- Locks the folding joint of a drone's arm by hand, with gloves on. Four per aircraft, so 8,000 a year.
- Datum, mm: x outward along the arm from the joint's face.
- Fixed root: male thread M34 x 1.5 from x -12 to 0. A sensor in it at x -10.5 must see metal only on the last turn.
- Arm: flange 32 across to x 2.5, then a 45 degree seat down to a 29 neck at x 4; the tube is 26 across from x 8.
- A collar on the tube, 32.3 across, from x 21 to 31, stops the sleeve after 13.5 of travel. A rubber ring on it at x 25 drags in a bore of 32.6.
- Undone, the sleeve must clear the joint's face.
- Bending of 30 N m tries to open the joint.
- Propeller tips pass 54 below the arm's axis: 44 across at most.
- Rain and grit.

The sleeve is a union nut. Its thread, 10.5 mm long, runs on the root, and a lip with the arm's own 45 degree seat draws the flange home. The front edge ends at x -12, so it covers the sensor only on the last turn. Run back by 13.5, it stands 1.5 mm clear of the joint's face.

The 30 N m pulls on one side with 30 / 0.032 = 0.94 kN. The wall that carries all of it, 1.55 mm thick behind the thread, sees about 16 MPa over a third of its girth, so 6061 will do.

Thread, seat and lip are turned in one chucking, so they run true. Behind the lip a skirt with a 32.6 bore slides over the collar and its ring at both ends of travel. Six milled ribs give grip and stay within 40 mm for the propeller's sake. It is anodised all over, thread included.

The part in build123d (millimetres):

```python
"""Lock sleeve. A union nut: it runs on the root's thread, and its lip draws the arm's flange home.

The joint's face, the brief's x 0, lies here at x = JOINT_X = 36.
"""

import math
from build123d import *

KEEP = Mode.INTERSECT
ROOT_D = 34
JOINT_X = 36
ARM_THREAD = ROOT_D
ROOT_THREAD = (24, JOINT_X)
FLANGE_D = 32
NECK_D = 29
SEAT_X = 38.5
SLEEVE_D = 37.5
MOUTH_D = 37
SLEEVE_END = 67
SKIRT_D = 35.5
SKIRT_BORE = 32.6
LIP_END = 43.5
GRIP_D, GRIP_RIBS, GRIP_WIDTH, GRIP_FILLET, GRIP_END = 40, 6, 5, 5.2, 51
SLEEVE_THREAD = (ROOT_THREAD[0], 34.5)
SLEEVE_OUTSIDE = [(MOUTH_D - 1, SLEEVE_THREAD[0]), (MOUTH_D, 24.5), (MOUTH_D, 28), (GRIP_D, 29.5), (GRIP_D, 53), (SKIRT_D, 55), (SKIRT_D, SLEEVE_END - 0.5), (SKIRT_D - 1, SLEEVE_END)]
SLEEVE_INSIDE = [(ARM_THREAD, SLEEVE_THREAD[0]), (ARM_THREAD, SLEEVE_THREAD[1]), (34.4, SLEEVE_THREAD[1]), (34.4, 37.5), (FLANGE_D + 0.4, 37.5), (FLANGE_D + 0.4, SEAT_X - 0.2), (NECK_D + 0.4, SEAT_X + 1.3),
                 (NECK_D + 0.4, LIP_END), (SKIRT_BORE, LIP_END), (SKIRT_BORE, SLEEVE_END - 1), (SKIRT_BORE + 0.8, SLEEVE_END)]


def outline(points, plane=Plane.XY):
    """A face through points (u, v) or (u, v, corner radius)."""
    with BuildSketch(plane) as sketch:
        with BuildLine():
            Polyline(*[p[:2] for p in points], close=True)
        make_face()
        for point in points:
            if len(point) > 2:
                fillet(sketch.vertices().sort_by_distance((*point[:2], 0))[0], point[2])
    return sketch.sketch


def rods(d, points, axis, start, end, mode=Mode.ADD):
    """Round bosses or holes along an axis."""
    middle = (start + end) / 2
    with Locations(*[{"X": (middle, u, v), "Y": (u, middle, v), "Z": (u, v, middle)}[axis] for u, v in points]):
        Cylinder(d / 2, abs(end - start), rotation={"X": (0, 90, 0), "Y": (90, 0, 0), "Z": (0, 0, 0)}[axis], mode=mode)


def turned(outside, inside=None, axis="Z", mode=Mode.ADD):
    """A solid of revolution between two outlines."""
    inside = inside or [(0, outside[0][1]), (0, outside[-1][1])]
    closed = outside + ([(0, outside[-1][1])] if inside[-1][0] == 0 and inside[-1][1] != outside[-1][1] else []) + inside[::-1]
    points = [(d / 2, at, *r) if axis == "Z" else (at, d / 2, *r) for d, at, *r in closed]
    revolve(outline(points, Plane.XZ), Axis.Z if axis == "Z" else Axis.X, mode=mode)


def grip_outline():
    """The sleeve's ribs, seen along the arm."""
    with BuildSketch() as grip:
        Circle(SLEEVE_D / 2)
        with PolarLocations(SLEEVE_D / 2, GRIP_RIBS):
            Rectangle(12, GRIP_WIDTH)
        fillet([v for v in grip.vertices() if abs(math.hypot(v.X, v.Y) - SLEEVE_D / 2) < 0.01], GRIP_FILLET)
    return grip.sketch


with BuildPart() as sleeve:
    extrude(Plane.YZ * grip_outline(), amount=GRIP_END)
    rods(GRIP_D + 12, [(0, 0)], "X", GRIP_END, SLEEVE_END)
    turned(SLEEVE_OUTSIDE, SLEEVE_INSIDE, "X", KEEP)

result = sleeve.part
```
